Each half of a brick gripper has three fixed jaw beams under one long spine, and at either end of the beams this part joins them to it. Take the spine's centre line and underside as datum. The beams' ends butt against the part at -154, +130 and +414 mm; each is 20 mm wide and 66 high, with a thinner lip that hangs 40 mm lower, and its top lies 24 mm below the spine. In a beam's end are two M8 threads, 8 mm above and below the middle of those 66 mm, and two holes for 10 mm dowels, 23 above and below.

The spine's screws come down from above: three M8, at -24, 0 and +24 mm, which reach 17 mm into the part. Bricks and jaws weigh about 1 kN at each part, and gripping twists each beam's end with some 230 N m. The gripper's weight is tight. 1,600 a year.

The main loads lie in the plane of the beams' ends, so a flat bar on edge does the job. It is 90 mm high, from the spine's underside to where the beams' lips begin (24 + 66), and 608 mm long; its ends stand 10 mm past the outermost and the innermost beam. A bar of 858 mm, with its middle almost under the spine, runs 260 mm past the innermost beam and carries nothing there, which is 0.9 kg too much where weight is tight.

The thickness of 15 mm comes from the top edge, where the threads for the spine's three M8 screws go 24 mm deep and keep 3.5 mm of metal on each side. It also gives the dowels a good seat. They take the twist: 230 N m over 46 mm is 5 kN each, or 42 MPa on 12 mm of length. The M8 screws only pull the beam tight.

Aluminium 6061-T6 saves weight and comes as extruded bar of this section, so the part is sawn to length and drilled. The dowel holes are reamed to 9.98 mm and grip their pins.

The part in build123d (millimetres):

```python
"""Side plate.

Its origin is the bar's middle, 130 mm outside the spine's centre line and 45 below the spine's underside; y runs outward, z up.
BEAM_TOP and the spine's levels count from the robot's flange.
"""

import math
from collections import namedtuple
from build123d import *

LEAD_IN = 1
DOWEL_HOLE = 9.98
PITCH = {3: 0.5, 4: 0.7, 5: 0.8, 6: 1, 8: 1.25, 10: 1.5, 12: 1.75, 16: 2, 20: 2.5, 24: 3}
TAP_DRILL = {3: 2.5, 4: 3.3, 5: 4.2, 6: 5, 8: 6.8, 10: 8.5, 12: 10.2, 16: 14, 20: 17.5, 24: 21}
CLEARANCE = {3: 3.4, 4: 4.5, 5: 5.5, 6: 6.6, 8: 9, 10: 11, 12: 13.5, 16: 17.5, 20: 22}
O_GROOVE = 5
BRICK = 247
ROWS = 3
OPENING = BRICK + 11
ROW_PITCH = 284
ADAPTER, HUB_PLATE = 20, (280, 480, 15)  # the frame over the tubes
CROSS_TUBE = (80, 50, 5)
SPINE = 80
BEAM = 20
BEAM_HIGH = 66
BEAM_TOP = -189
FINGER = 3
FACING = 8
SIDE_PLATE = 15
SIDE_PLATE_HIGH = 90
FORE = Rot(0, 90, 0)
Round = namedtuple("Round", "u v r")  # in an outline: a circle that it wraps
Cut = namedtuple("Cut", "kind places d depth pitch", defaults=[0])


def outline(plane, spots, inset=0):
    """A closed sketch of lines and tangent arcs. Each spot is a corner (u, v, radius) or a Round."""
    if sum(a[0] * b[1] - a[1] * b[0] for a, b in zip(spots, [*spots[1:], spots[0]])) < 0:
        spots = spots[::-1]

    def headings(circles):
        return [math.atan2(v1 - v0, u1 - u0) - math.asin((r1 - r0) / math.hypot(u1 - u0, v1 - v0))
                for (u0, v0, r0), (u1, v1, r1) in zip(circles, [*circles[1:], circles[0]])]

    def touch(circle, heading):
        return circle[0] + circle[2] * math.sin(heading), circle[1] - circle[2] * math.cos(heading)

    ways, circles = headings([spot if isinstance(spot, Round) else (*spot[:2], 0) for spot in spots]), []
    for k, spot in enumerate(spots):
        if not isinstance(spot, Round):
            bend = (ways[k] - ways[k - 1] + math.pi) % math.tau - math.pi
            radius, middle = math.copysign(spot[2], bend), ways[k - 1] + bend / 2
            spot = (spot[0] - radius * math.sin(middle) / math.cos(bend / 2), spot[1] + radius * math.cos(middle) / math.cos(bend / 2), radius)
        circles.append((spot[0], spot[1], spot[2] - inset))
    with BuildSketch(plane) as sketch:
        with BuildLine():
            for k, circle in enumerate(circles):
                sweep = (ways[k] - ways[k - 1]) % math.tau - (math.tau if circle[2] < 0 else 0)
                if circle[2]:
                    ThreePointArc(*(touch(circle, ways[k - 1] + sweep * share) for share in (0, 0.5, 1)))
                Line(touch(circle, ways[k]), touch(circles[(k + 1) % len(circles)], ways[k]))
        make_face()
    return sketch.sketch


def chamfered(profile):
    """The corners (radius, z) of a turned section; a third number chamfers that corner."""
    points = []
    for before, (r, z, *size), after in zip([profile[-1], *profile], profile, [*profile[1:], profile[0]]):
        for other in (before, after) if size else ():
            share = size[0] / math.hypot(other[0] - r, other[1] - z)
            points.append((r + (other[0] - r) * share, z + (other[1] - z) * share))
        points += [] if size else [(r, z)]
    return points


def section(profile):
    """The half section of a turned piece, for a revolve about z."""
    return outline(Plane.XZ, [(r, z, 0) for r, z in chamfered(profile)])


def sleeve(bore, d, z0, z1, edge=0):
    return [(r / 2, z, edge) if edge and r else (r / 2, z) for r, z in ((bore, z0), (d, z0), (d, z1), (bore, z1))]


def cutter(cut):
    """The half section that a cut takes away."""
    r, depth = cut.d / 2, cut.depth
    if cut.kind == "groove":
        return sleeve(cut.d, cut.d + 2 * O_GROOVE, -depth, 0)
    if cut.kind == "tap":
        core, drilled = (cut.d - cut.pitch if cut.pitch else TAP_DRILL[cut.d]) / 2, depth + 3 * (cut.pitch or PITCH[cut.d])
        return [(0, 0), (r, 0), (r, -depth), (core, -depth), (core, -drilled), (0, -drilled)]
    if cut.kind == "cone":
        return [(0, 0), (r, 0), (r, -depth), (0, -depth - 0.6 * r)]
    if cut.kind == "lead":
        return [(0, 0), (r + LEAD_IN, 0), (r, -LEAD_IN), (0, -LEAD_IN)]
    if cut.kind == "seat":
        return [(0, 0), (r + LEAD_IN, 0), (r, -LEAD_IN), (r, -depth), (0, -depth)]
    return sleeve(0, cut.d, -depth, 0)


def machine(cuts):
    """Takes holes, seats and grooves out of the piece being built."""
    for cut in cuts:
        with BuildPart(mode=Mode.PRIVATE) as tool:
            revolve(section(cutter(cut)), Axis.Z)
        with Locations(*cut.places):
            add(tool.part, mode=Mode.SUBTRACT)


def through(spots, screw, depth):
    return Cut("drill", spots, CLEARANCE[screw], depth)


BEAM_Z = BEAM_TOP - BEAM_HIGH / 2
SPINE_TOP = -ADAPTER - HUB_PLATE[2] - CROSS_TUBE[1]
SPINE_BOTTOM = SPINE_TOP - SPINE
HALF_X = ROWS * ROW_PITCH / 2
Bar = namedtuple("Bar", "wide high wall length cuts")  # a length of stock along y, about its middle
BEAM_X = OPENING / 2 + FACING + FINGER - BEAM / 2  # a beam's middle, from its row's; its fingers hang flush with its outer face
ROW_X = [(k + 0.5) * ROW_PITCH for k in range(ROWS)]
SIDE_SCREW_X = (-24, 0, 24)
BEAM_END_SCREWS, BEAM_END_DOWELS = (-8, 8), (-23, 23)  # the dowels take the twist that the fingers put on a beam
SIDE_PLATE_Z, SIDE_PLATE_OUT = SPINE_BOTTOM - SIDE_PLATE_HIGH / 2, BEAM_X  # its middle lies so far outside the spine's, at the middle beam
SIDE_PLATE_END = 10  # its ends stand so far past the outermost and the innermost beam


def beam_seats(levels):
    return [Pos(SIDE_PLATE / 2, x + BEAM_X - HALF_X - SIDE_PLATE_OUT, BEAM_Z + z - SIDE_PLATE_Z) * FORE for x in ROW_X for z in levels]


SIDE_PLATE_BAR = Bar(SIDE_PLATE, SIDE_PLATE_HIGH, 0, (ROWS - 1) * ROW_PITCH + BEAM + 2 * SIDE_PLATE_END, [
    through(beam_seats(BEAM_END_SCREWS), 8, SIDE_PLATE), Cut("ream", beam_seats(BEAM_END_DOWELS), DOWEL_HOLE, SIDE_PLATE),
    Cut("tap", [Pos(0, x - SIDE_PLATE_OUT, SIDE_PLATE_HIGH / 2) for x in SIDE_SCREW_X], 8, 24)])
stock = SIDE_PLATE_BAR

with BuildPart() as piece:
    with BuildSketch(Plane.XZ):
        if stock.wall:
            RectangleRounded(stock.wide, stock.high, 1.5 * stock.wall)
            RectangleRounded(stock.wide - 2 * stock.wall, stock.high - 2 * stock.wall, stock.wall / 2, mode=Mode.SUBTRACT)
        else:
            Rectangle(stock.wide, stock.high)
    extrude(amount=stock.length / 2, both=True)
    machine(stock.cuts)

result = piece.part
```
